In a fin drive's strain-wave reducer, the boss of the thin flexible cup is screwed to the output shaft, and a ring under the screw heads has to press it down evenly. The boss has a 26 mm bore, a 52 mm outside and eight M5 screws of grade 12.9 on a 40 mm circle; from its inner face the wave generator begins 17 mm away, and outside the boss the cup must stay free to flex. The joint carries 140 N m by friction, in oil, while the fin swings 25 degrees each way; four rings are needed a year.

A plain flat ring is enough, turned from 316 in two chuckings and drilled in a jig.

It covers the boss exactly, 26 mm inside and 52 mm outside. Any wider and it would hang over the part of the cup that flexes. The M5 heads, 8.5 mm across, lie wholly on it, and the 5.5 mm holes leave 3.25 mm to its outer edge.

Tightened to about 9.6 kN each, eight screws hold 8 × 9,600 N × 0.12 × 0.020 m = 184 N m by friction in oil, against the 140 N m asked. The sum is the same however that force is spread. But pressed in eight spots, the boss could work and fret between them as the fin swings to and fro, so spreading the force is the ring's task.

At 3 mm thick, with 5 mm heads on top, it takes 8 of the 17 mm up to the wave generator.

The part in FreeCAD (millimetres):

```python
"""Clamp ring, drawn where it lies in the drive.

z runs out along the fin's stock from the propeller shaft's axis. The boss's inner face is z = 178, and the wave generator lies below it.
"""

import math
import FreeCAD as App
import Part
from FreeCAD import Vector

CUP_Z = 184.8
CUP_BOSS = (13, 26, 6.8)
CUP_BOLT_R = 20
CLEARANCE = {3: 3.4, 4: 4.5, 5: 5.5, 6: 6.6, 8: 9, 10: 11, 12: 13.5, 16: 17.5}


def on_circle(r, angles, z):
    return [Vector(r * math.cos(math.radians(a)), r * math.sin(math.radians(a)), z) for a in angles]


def evenly(count, start=0):
    return [start + 360 * k / count for k in range(count)]


def clear(places, size, depth):
    return [Part.makeCylinder(CLEARANCE[size] / 2, depth + 2.5, p - Vector(0, 0, depth + 1)) for p in places]


def sleeve(r0, r1, z0, z1, size=0.5):
    """A turned ring with a lead-in chamfer on each outside corner."""
    outer = Part.makeCylinder(r1, z1 - z0, Vector(0, 0, z0))
    bore = Part.makeCylinder(r0, z1 - z0 + 2, Vector(0, 0, z0 - 1))
    ring = outer.cut(bore)
    return ring.makeChamfer(size, [e for e in ring.Edges if isinstance(e.Curve, Part.Circle)])


CUP_ANGLES = evenly(8, 22.5)
CLAMP_Z = (CUP_Z - CUP_BOSS[2] - 3, CUP_Z - CUP_BOSS[2])
CLAMP_RING = sleeve(CUP_BOSS[0], CUP_BOSS[1], *CLAMP_Z)
CLAMP_HOLES = clear(on_circle(CUP_BOLT_R, CUP_ANGLES, CLAMP_Z[1]), 5, 5)

result = CLAMP_RING.cut(CLAMP_HOLES)
Part.show(result)
```
